We need the sheet that closes the inlet side of a blower's scroll, 10,000 a year, for indoor air at about 600 Pa. Seen from the inlet, with x right and y up from the shaft and depths from the scroll's front plane, it joins a 1.2 mm steel strip whose edge lies 4 mm deep; the strip's outer face follows arcs of 142.8, 130.8, 116.8 and 106.8 mm about (7, -5), (7, 7), (-7, 7) and (-7, -3), a quarter turn each from 0° but the last ending at 297°, then a tongue of radius 11.2 about (61, -100.8) and neck walls at x = 72.2 and 149.8, down to a plate at y = -127.5. A 186 mm wheel, whose front lies 10 mm deep, must come out through it, and a 210 mm inlet ring closes it with six M5 screws on a 200 mm circle from 45°, passing on a 50 N push.

The sheet has to seal against a curved strip, so I draw it from 1.2 mm DC01 steel with a skirt that laps the strip and can be seam-welded. The skirt is 15 mm deep and the edge radius 4 mm, which leaves an 11 mm lap. At the tongue this can't go on: the fold starts 14 mm from the tongue's centre, and a 15 mm skirt uses 16 mm of sheet. There it is cut back to 5 mm, and the edge still stretches by 40 to 50%, which the press tryout has to prove. The 1 mm lap left there is too narrow for a seam weld, so a short TIG fillet closes it.

The opening is 190 mm, 2 mm clear of the wheel all round, and leaves the inlet ring a 10 mm seat. Only beside the tongue does the flat end sooner, 103.5 mm from the shaft: the seat narrows to 8.5 mm, and the ring's rim stands 1.5 mm out over the fold, up to 0.3 mm clear of the sheet. Sheet of 1.2 mm would hold only one and a half turns of an M5 thread. The six holes are therefore 5.5 mm clearance holes, with nuts welded behind. They are pierced after drawing, so that they stay round and in place. Powder coat protects the steel.

The part in CadQuery (millimetres):

```python
"""Front shell."""

from math import cos, radians, sin
import cadquery as cq

AXIS_H = 130  # shaft above the underside of the plate at the neck's end
SHELL_T = 1.2
EDGE_R = 4
SKIRT_H = 15  # the drawn edge, which laps the strip
SPIRAL_X, SPIRAL_Y = 7, -5  # centre of the first quarter of the spiral
SPIRAL_R = (144, 132, 118, 108)  # its four arcs, from the neck round to the tongue
TONGUE_R, TONGUE_START = 10, 297  # the last arc ends at this angle
NOTCH_H, NOTCH_W, NOTCH_L, NOTCH_R = 5, 25, 28, 8  # the skirts are cut back round the tongue, where they stretch most
NECK_W = 80
NECK_OUT = SPIRAL_X + SPIRAL_R[0]
NECK_IN = NECK_OUT - NECK_W
OPENING_D = 190  # passes the wheel
FLANGE_T = 2.5
MOUTH = AXIS_H - FLANGE_T
SCREW_CIRCLE, SCREWS, SCREW_START = 200, 6, 45
M5_CLEAR = 5.5


def polar(r, angle):
    return cq.Vector(r * cos(radians(angle)), r * sin(radians(angle)))


def spiral_centres():
    centres = [cq.Vector(SPIRAL_X, SPIRAL_Y)]
    for k in range(3):
        centres.append(centres[k] + polar(SPIRAL_R[k] - SPIRAL_R[k + 1], 90 * (k + 1)))
    return centres


def tongue_line(inset=0):
    """Where the spiral ends, and where its tangent meets the neck's inner side."""
    start = spiral_centres()[3] + polar(SPIRAL_R[3] - inset, TONGUE_START)
    way = polar(1, TONGUE_START + 90)
    return start, start + way * ((NECK_IN + inset - start.x) / way.x)


def scroll_outline(inset=0):
    """Four tangent arcs, the tongue and the neck, which ends at mouth below the shaft."""
    corner = tongue_line(inset)[1]
    outline = cq.Workplane("XY", origin=(0, 0, -inset)).moveTo(NECK_OUT - inset, SPIRAL_Y)
    for k, centre in enumerate(spiral_centres()):
        r = SPIRAL_R[k] - inset
        first, last = 90 * k, min(90 * (k + 1), TONGUE_START)
        outline = outline.threePointArc(
            centre + polar(r, (first + last) / 2), centre + polar(r, last)
        )
    return (
        outline.lineTo(corner.x, corner.y)
        .lineTo(corner.x, -MOUTH)
        .lineTo(NECK_OUT - inset, -MOUTH)
        .close()
    )


def tongue_notch():
    """What two side punches cut from a shell's skirt round the tongue."""
    corner = tongue_line()[1]
    return (
        cq.Workplane("XY", origin=(corner.x, corner.y, -NOTCH_H - SKIRT_H))
        .box(2 * NOTCH_W, 2 * NOTCH_L, SKIRT_H, centered=(True, True, False))
        .faces(">Z")
        .edges()
        .fillet(NOTCH_R)
    )


def scroll_form(inset=0):
    """The solid that a shell wraps: its face at z = 0, its skirt downward."""
    corner = tongue_line(inset)[1]
    return (
        scroll_outline(inset)
        .extrude(-(SKIRT_H - inset))
        .edges(cq.selectors.NearestToPointSelector((corner.x, corner.y, -(SKIRT_H + inset) / 2)))
        .fillet(TONGUE_R + inset)
        .faces(">Z")
        .edges("not <Y")
        .fillet(EDGE_R - inset)
    )


shell = scroll_form().cut(scroll_form(SHELL_T)).cut(tongue_notch())
shell = shell.faces(">Z").workplane(origin=(0, 0, 0)).hole(OPENING_D, SHELL_T)
shell = (
    shell.faces(">Z")
    .workplane(origin=(0, 0, 0))
    .polarArray(SCREW_CIRCLE / 2, SCREW_START, 360, SCREWS)
    .hole(M5_CLEAR, SHELL_T)
)

result = shell
```
